This hub sits on the forward end of a bait boat's propeller shaft and drives it through a rubber hose, which takes up small errors of alignment with the motor.

Measure from the face of the shaft's bearing, forward. The shaft is 5 mm in diameter, plain, and ends at 14 mm. The hose has a 5 mm bore, is 11 mm outside, and covers 8.5 to 23.5 mm. The motor's hub faces ours at 17 mm.

The hub also locates the shaft. In reverse it pushes on the bearing's inner ring, which is 6.4 mm across, with up to 23 N. It must not touch the outer ring, whose bore at the face is 8.4 mm, or the seal between them.

Torque is 0.05 N m, with 0.11 at a stall, both ways, at 5,500 rpm. It must come off for service. The hull is dry but may be damp. 6,000 a year, at two per boat.

At 0.11 N m the shaft's surface sees only 0.11 / 0.0025 = 44 N, so one M3 set screw will hold, and it loosens for service. I turn the hub from C360 brass, which threads cleanly and does not rust.

It is 15 mm long, 2 mm short of the motor's hub. From the bearing outward it has three steps:

- A collar 6.3 mm across and 1 mm long. It touches only the inner ring and keeps the rest clear of the seal.
- A body 11 mm across, as wide as the hose. Its 3 mm wall gives the set screw its thread, 4.5 mm from the bearing.
- A nose 7 mm across and 7 mm long. The hose's 5 mm bore stretches by 2 mm over it and grips 6.5 mm of its length. A 0.6 mm chamfer lets the hose start.

A smooth nose would slip at a stall. The stretched hose presses on about 130 mm² of it with some 0.6 N/mm², or 78 N. On damp brass, at a friction of 0.2, that holds 78 × 0.2 × 0.0035 = 0.055 N m, half of the 0.11 needed. So the nose has a straight knurl of 0.6 mm pitch, 7 mm across its crests, which bites into the rubber. It is rolled before the bore is drilled, while the nose is still solid. To slip on it, the hose must climb flanks of 45°, which even without friction takes the full 78 N, or 78 × 0.0035 = 0.27 N m. The motor's hub holds the other end of the hose, so I ask its designer for the same knurl.

The bore is 5 mm right through, so that it can be reamed in the same chucking as the outside.

CAD program (CadQuery, mm):

```python
"""Shaft hub."""

import cadquery as cq

SHAFT_D = 5
HUB_D, HUB_LENGTH, HUB_NOSE_D, HUB_NOSE, HUB_COLLAR_D, HUB_COLLAR, HUB_SCREW_AT = 11, 15, 7, 7, 6.3, 1, 4.5


def turned(profile):
    """A solid of revolution about z from (diameter, z) corners."""
    return (
        cq.Workplane("XZ")
        .polyline([(d / 2, z) for d, z in profile])
        .close()
        .revolve(360, (0, 0, 0), (0, 1, 0))
    )


LEAD_IN = 0.3
HUB_NOSE_CHAMFER = 0.6
KNURL_TEETH, KNURL_DEPTH = 35, 0.3  # straight, 0.6 pitch, rolled on a 6.7 blank
bore = SHAFT_D

c, shoulder = LEAD_IN, HUB_LENGTH - HUB_NOSE
hub = turned([(bore + 2 * c, 0), (HUB_COLLAR_D, 0), (HUB_COLLAR_D, HUB_COLLAR), (HUB_D, HUB_COLLAR), (HUB_D, shoulder), (HUB_NOSE_D, shoulder),
              (HUB_NOSE_D, HUB_LENGTH - HUB_NOSE_CHAMFER), (HUB_NOSE_D - 2 * HUB_NOSE_CHAMFER, HUB_LENGTH), (bore, HUB_LENGTH), (bore, c)])
hub = hub.cut(cq.Workplane("YZ", origin=(0, 0, HUB_SCREW_AT)).circle(3 / 2).extrude(HUB_D))  # M3

# The knurl's grooves, with flanks at 45 degrees, along the whole nose
root, rim = HUB_NOSE_D / 2 - KNURL_DEPTH, HUB_NOSE_D / 2 + 0.01
groove = (
    cq.Workplane("XY", origin=(0, 0, shoulder))
    .polyline([(root, 0), (rim, root - rim), (rim, rim - root)])
    .close()
    .extrude(HUB_NOSE)
    .val()
)
grooves = (
    cq.Workplane("XY")
    .polarArray(0, 0, 360, KNURL_TEETH)
    .eachpoint(lambda loc: groove.moved(loc))
)

result = hub.cut(grooves)
```
